- One tooth's winding in an 18-tooth stator. It must give 140 ampere-turns rms continuously.
- Supply: at most 8.5 A rms for each coil. The drive's voltage allows no more than 22 turns.
- Datum: x from the motor axis along the tooth, y across it, z = 0 on the stack's lower face.
- Former: 5.9 mm wide over its liners, 26 mm of steel with a 1.3 mm saddle at each end, shoulders R1.2. The flanges stand at x = 35.67 (36.2 at the lower end) and 43.17.
- Next coils: beyond planes at ±10° through the axis.
- Room above the stack: 5 mm, with resin over the coil. A board starts 4.4 mm below the stack and is 1 mm thick.
- Ends: start at (35.7, -3.95), finish at (43.4, 5.57), both straight down through the board's 1.4 mm holes for soldering.
- 120 °C, higher for seconds. 54,000 needed a year.

Between 17 and 22 turns would work. Seven wires of 1.06 mm fill the 7.5 mm between the flanges, and nested layers of 7, 6 and 5 make 18. At 140 / 18 = 7.8 A the 1.0 mm copper carries 9.9 A/mm², which relies on good cooling through the steel.

The coil is wound on the tooth from enamelled wire of class 180, at 45 N. Each layer lies in the grooves of the one below, 0.92 mm higher, so the coil stands 4.14 mm above the steel and leaves resin over it.

Wires that change lanes must cross those beneath and can't nest. All changes are therefore on one flank, where the layers are 1.06 mm apart, and each layer changes in its own third of the stack.

The wire's own ends are the terminals, so there are no pins to join. They run 6 mm below the steel, which leaves 0.6 mm beyond the board for solder.

CAD program (CadQuery, mm):

```python
"""Coil. 18 turns of enamelled wire, wound at 45 N; its two ends are its terminals."""

from math import cos, tan
import cadquery as cq

SHEET = 0.5
END_SHEETS = 8
CORE_SHEETS = 36
SHEETS = CORE_SHEETS + 2 * END_SHEETS
STACK = SHEETS * SHEET
WIRE_D, WIRE_PITCH = 1.0, 1.06  # bare copper; over its grade 1 enamel of class 180
LANES, LAYERS = 7, 3  # 7 + 6 + 5 = 18 turns, each layer in the grooves of the one below
NEST = 0.92  # from layer to layer
LINED_W, SADDLE_H, SADDLE_R = 5.9, 1.3, 1.2  # what the wire is wound over; it presses the liners' ends in over the shoulders
OUTER_LANE_X = 42.6
INNER_LANE_X = OUTER_LANE_X - (LANES - 1) * WIRE_PITCH
CROSS_BUILD = WIRE_D + (LAYERS - 1) * WIRE_PITCH  # on the side where the turns change lanes
START = (35.7, -3.95)  # both wire ends stand in grooves of the lower insulator, and go straight on through the board
FINISH = (43.4, LINED_W / 2 + CROSS_BUILD - WIRE_D / 2)
TUCK_FROM, TUCK_TO, KINK_R = 1.3, 2.8, 1.5  # the winder lays the finish up its groove's ramp, cuts it and tucks it in
TAIL_OUT = 0.6  # past the board; the wire is stripped and tinned only from the board on
LOWER_FLANGE_H = 4.4
BOARD_T = 1.0
TAIL_DEPTH = LOWER_FLANGE_H + BOARD_T + TAIL_OUT


def coil_corners():
    """The wire's middle line as (corner, bend radius), from start to finish; the stack stands on z = 0.
    The layers run outward, inward and outward. They change lanes on the way down, each in its own third of the stack."""
    x = lambda lane: INNER_LANE_X + lane * WIRE_PITCH
    bed = lambda layer: WIRE_D / 2 + layer * NEST
    down = lambda layer: LINED_W / 2 + WIRE_D / 2 + layer * WIRE_PITCH
    level = lambda layer: STACK * layer / LAYERS

    def end_turn(lane, layer, face, way):
        ys = (-LINED_W / 2 - bed(layer), down(layer))[::way]
        return [((x(lane), y, face + way * (SADDLE_H + bed(layer))), SADDLE_R + bed(layer)) for y in ys]

    def lane_change(lane, layer, to_lane, to_layer):
        if to_layer == layer:
            points = [(x(lane), down(layer), level(layer + 1)), (x(to_lane), down(layer), level(layer))]
        else:
            points = [(x(lane), down(layer), level(to_layer + 0.5)), (x(lane), down(to_layer), level(to_layer)),
                      (x(lane), down(to_layer), level(layer + 0.5)), (x(to_lane), down(to_layer), level(layer))]
        return [(point, KINK_R) for point in points]

    turns = [(layer / 2 + k, layer) for layer in range(LAYERS) for k in range(LANES - layer)[::(-1) ** layer]]
    path = [((*START, -TAIL_DEPTH), 0), ((*START, 0), KINK_R), ((x(0), -down(0), level(1)), KINK_R)]
    for turn, following in zip(turns, turns[1:]):
        path += end_turn(*turn, STACK, 1) + lane_change(*turn, *following) + end_turn(*following, 0, -1)
    path += end_turn(*turns[-1], STACK, 1) + lane_change(*turns[-1], LANES - 1, LAYERS - 1)
    return path + [((OUTER_LANE_X, FINISH[1], -TUCK_FROM), KINK_R), ((*FINISH, -TUCK_TO), KINK_R), ((*FINISH, -TAIL_DEPTH), 0)]


def coil_bends():
    """Each bend of the wire: where it begins, its middle and where it ends."""
    corners, bends = [(cq.Vector(p), radius) for p, radius in coil_corners()], []
    for (before, _), (corner, radius), (after, _) in zip(corners, corners[1:], corners[2:]):
        way_in, way_out = (corner - before).normalized(), (after - corner).normalized()
        half = way_in.getAngle(way_out) / 2
        middle = corner + (way_out - way_in).normalized() * (radius / cos(half) - radius)
        bends.append((corner - way_in * (radius * tan(half)), middle, corner + way_out * (radius * tan(half))))
    return bends


corners = coil_corners()
start, finish = cq.Vector(corners[0][0]), cq.Vector(corners[-1][0])
here, edges = start, []
for begin, middle, end in coil_bends():
    edges += [cq.Edge.makeLine(here, begin), cq.Edge.makeThreePointArc(begin, middle, end)]
    here = end
edges.append(cq.Edge.makeLine(here, finish))
path = cq.Wire.assembleEdges(edges)

result = (
    cq.Workplane("XY", origin=start.toTuple())
    .circle(WIRE_D / 2)
    .sweep(path, transition="transformed", clean=False)
)
```
